- The hind wheels push a small walking toy along. Each must roll forward freely and lock at once when pushed backward. A step is 9 mm long, and whatever the wheel turns back before it locks is lost from it.
- Datum: axle and middle plane. X rearward, Z up.
- Fixed steel pin, 2 mm, 9 mm above the floor. The leg's bosses stand 10.9 mm apart.
- Rubber tyre: 15 mm bore, 18 mm outside, 2.5 mm wide, centred on the middle plane. It has to stay on without glue.
- Pawl: pivot at X 5, Z 11.5; tip 9 mm from it, pointing forward and down; 2.9 to 5.3 mm to one side.
- Backward load at the tyre: up to 15 N when a child twists the body.
- Indoor use; two in each toy, 200,000 a year.

Lost motion sets the ratchet. With 24 teeth the tyre rolls back 2.4 mm at most, and half that on average, out of a 9 mm step. So many teeth need a large circle: their tips lie at 8.3 mm radius, still 0.7 mm inside the tyre's tread, so they never touch a flat floor.

There the pawl pushes almost along the tangent. 15 N at the tyre gives 15 × 9/7.2 = 19 N on a tooth, about 8 MPa on its 1 mm high flank.

The tyre's seat is 15.5 mm across and stretches the 15 mm bore by 3%. The ratchet on one side and a 16.4 mm lip on the other keep the tyre from walking off.

I mould it in acetal, which slides well on the steel pin through a 2.2 mm bore. A deep recess from the ratchet's side leaves a 1.5 mm web, so the thick middle does not sink.

The part in build123d (millimetres):

```python
"""Hind wheel. The tyre lies between the ratchet and a lip.

Here the axle is Z, not the brief's upright; z = 0 is the middle plane, and the ratchet lies toward +Z, the toy's left.
"""

import math
from build123d import *

WHEEL_R = 9
SHAFT = 2
TYRE_T = 1.5
TYRE_W = 2.5
HUB_W = 10.6
TYRE_SEAT = WHEEL_R - TYRE_T + 0.25  # stretches the tyre by 3%
RATCHETS = {"hind": (24, 8.3, 7.3, 0.27), "front": (16, 5.6, 4.7, 0.5)}  # teeth, tip and root radius, and where in a pitch the tip begins


def turned(profile, at=Location()):
    """A solid of revolution about Z from (radius, height) corners."""
    return Solid.revolve(Face(Wire.make_polygon([(r, 0, z) for r, z in profile])), 360, Axis.Z).moved(at)


def spot(axis, p, level):
    """The point at p across an axis, and at level along it."""
    return Vector(*{"x": (level, *p), "y": (p[0], level, p[1]), "z": (*p, level)}[axis])


def slab(axis, corners, start, end, draft=0.0, round=0.0):
    """A polygon drawn along an axis: true to size at start, and narrower by its draft toward end."""
    wire = Wire.make_polygon([spot(axis, p, start) for p in corners])
    return drawn(wire.fillet_2d(round, wire.vertices()) if round else wire, spot(axis, (0, 0), end - start), draft)


def drawn(wire, way, draft):
    face = Face(wire)
    if face.normal_at().dot(way) < 0:
        face = Face(Wire([e.reversed() for e in wire.order_edges()[::-1]]))
    face = face if face.normal_at().dot(way) > 0 else -face
    return Solid.extrude_taper(face, way, draft) if draft else Solid.extrude(face, way)


def polar(p, r, degrees):
    return (p[0] + r * math.cos(math.radians(degrees)), p[1] + r * math.sin(math.radians(degrees)))


def ratchet(kind):
    """Saw teeth that lift the pawl as the wheel rolls forward."""
    count, tip, root, crest = RATCHETS[kind]
    return [polar((0, 0), r, (k + part) * 360 / count) for k in range(count) for r, part in ((root, 0), (root, 0.22), (tip, crest), (tip, crest + 0.16))]


def wheel(kind, tread):
    half, root = HUB_W / 2, RATCHETS[kind][2]
    with BuildPart() as part:
        add(turned([(SHAFT / 2 + 0.1, -half), (2.2, -half), (2.25, tread[0][1]), *tread, (root - 0.5, tread[-1][1]), (root - 0.5, half), (SHAFT / 2 + 0.1, half)]))
        add(slab("z", ratchet(kind), tread[-1][1] - 0.01, half - 0.1))
        add(turned([(2.25, half + 1), (root - 1.2, half + 1), (root - 1.3, tread[0][1] + 1.5), (2.35, tread[0][1] + 1.5)]), mode=Mode.SUBTRACT)
        Cylinder(SHAFT / 2 + 0.1, 2 * HUB_W, mode=Mode.SUBTRACT)
    return part


w, lip = TYRE_W / 2, TYRE_SEAT + 0.45

result = wheel("hind", [(TYRE_SEAT - 0.3, -w - 1.2), (lip, -w - 0.5), (lip, -w - 0.05), (TYRE_SEAT, -w - 0.05), (TYRE_SEAT, w + 0.01)]).part
```
